At the foot of an upright 2 mm steel shaft, a small gear has to drive the wheel axle of a toy at 1.5 to 1. Heights count from the axle's axis, which crosses under the shaft: the shaft ends at 3.0 mm, its knurl is raised to 2.06 at most, and the hub of the turret, which carries the axle and swivels on the shaft, begins at 6.8. Only the gear keeps the turret from dropping off the shaft when the toy is lifted. The mate is a 12-tooth face gear of module 0.8, with teeth at radii of 4.8 to 6 mm from the axle and roots 4.5 mm from the shaft's axis. Its 5.2 mm hub begins 2.3 mm from the shaft's axis, and the axle itself is 3 mm thick. The stalled torque is 44 mN·m, the gear runs at about 300 rpm, and 200,000 are needed yearly.

A ratio of 1.5 against 12 teeth gives 8. So few teeth would be undercut and thin at the root, so the profile is shifted by 0.4 module. That leaves about 1.5 mm of acetal between the bore and the tooth roots.

The teeth are 3.4 mm long and run from 3.0 to 6.4 mm above the axle. That covers the whole face of the mate, clears its hub by 0.4 mm below and leaves 0.4 mm under the turret's hub above.

The bore is 1.96 mm and blind, so pressing stops when the shaft's end meets the bottom, and no gauge is needed to set the height. The press also holds the turret on the shaft. The turret's own weight is slight, but a child may pull at the wheels, so the grip needs a pull test on the first mouldings. A cap 0.9 mm thick closes it. The cap is only 3.8 mm across, which passes the mate's hub by 0.4 mm, and it ends 0.6 mm above the axle. Acetal is injection moulded through a pin gate in the middle of the cap, away from the teeth.

The part in FreeCAD (millimetres):

```python
"""Turret pinion, cap down. Z = 0 is the shaft's end, 3.0 above the axle's axis."""

import math
import FreeCAD as App
import Part
from FreeCAD import Vector

LEAN = 2  # draft of the cap
LEAD = 0.3  # lead-in at the mouth of a bore


def tan(degrees):
    return math.tan(math.radians(degrees))


COARSE_PINION = 8
FINE_THINNING = 0.05
COARSE_CUT = (0.8, COARSE_PINION, 0.4, 0.9)
TIGHT_D = 1.96
TURRET_PINION_L = 3.4
PINION_CAP = (3.8, 0.9)


def cone(d, z0, z1, draft):
    """A round boss or core pin, d across at z0; it narrows toward z1, or widens if the draft is negative."""
    height = abs(z1 - z0)
    return Part.makeCone(d / 2, d / 2 - tan(draft) * height, height, Vector(0, 0, z0), Vector(0, 0, z1 - z0))


def lead_in(d, z, way=1, size=LEAD):
    """The chamfer at the mouth of an upright bore, which runs from z along way."""
    return cone(d + 2 * size, z, z + way * (size + 0.1), 45)


def half_tooth(module, teeth, shift, thinning, radius):
    """Half the angle that an involute tooth of 20 degrees takes up at a radius."""
    involute = lambda a: math.tan(a) - a
    pitch, angle = module * teeth / 2, math.radians(20)
    thick = module * (math.pi / 2 + 2 * shift * math.tan(angle)) - thinning
    return thick / (2 * pitch) + involute(angle) - involute(math.acos(min(pitch * math.cos(angle) / radius, 1)))


def toothed(module, teeth, shift, addendum, thinning):
    """The outline of a spur gear with rounded tips, one tooth on +X."""
    pitch = module * teeth / 2
    root, tip = pitch + module * (shift - 1.25), pitch + module * (shift + addendum)
    start = max(root, pitch * math.cos(math.radians(20)))
    flank = [(r, half_tooth(module, teeth, shift, thinning, r)) for r in (start, (start + tip) / 2, tip)]
    gap = 2 * math.pi / teeth - flank[0][1]
    edges = []
    for k in range(teeth):
        centre = 2 * math.pi * k / teeth
        spot = lambda r, a: Vector(r * math.cos(centre + a), r * math.sin(centre + a), 0)
        rise, fall = [spot(r, -a) for r, a in flank], [spot(r, a) for r, a in flank[::-1]]
        arcs = [
            Part.Arc(*rise),
            Part.Arc(rise[-1], spot(tip + 0.1 * module, 0), fall[0]),
            Part.Arc(*fall),
            Part.Arc(fall[-1], spot(root - 0.1 * module, math.pi / teeth), spot(start, gap)),
        ]
        edges += [arc.toShape() for arc in arcs]
    return Part.Face(Part.Wire(edges))


gear = toothed(*COARSE_CUT, FINE_THINNING).extrude(Vector(0, 0, TURRET_PINION_L))
gear = gear.fuse(cone(PINION_CAP[0], 0, -PINION_CAP[1], LEAN)).removeSplitter()
bore = Part.makeCylinder(TIGHT_D / 2, TURRET_PINION_L)
gear = gear.cut(bore).cut(lead_in(TIGHT_D, TURRET_PINION_L, -1))

result = gear.removeSplitter()
Part.show(result)
```
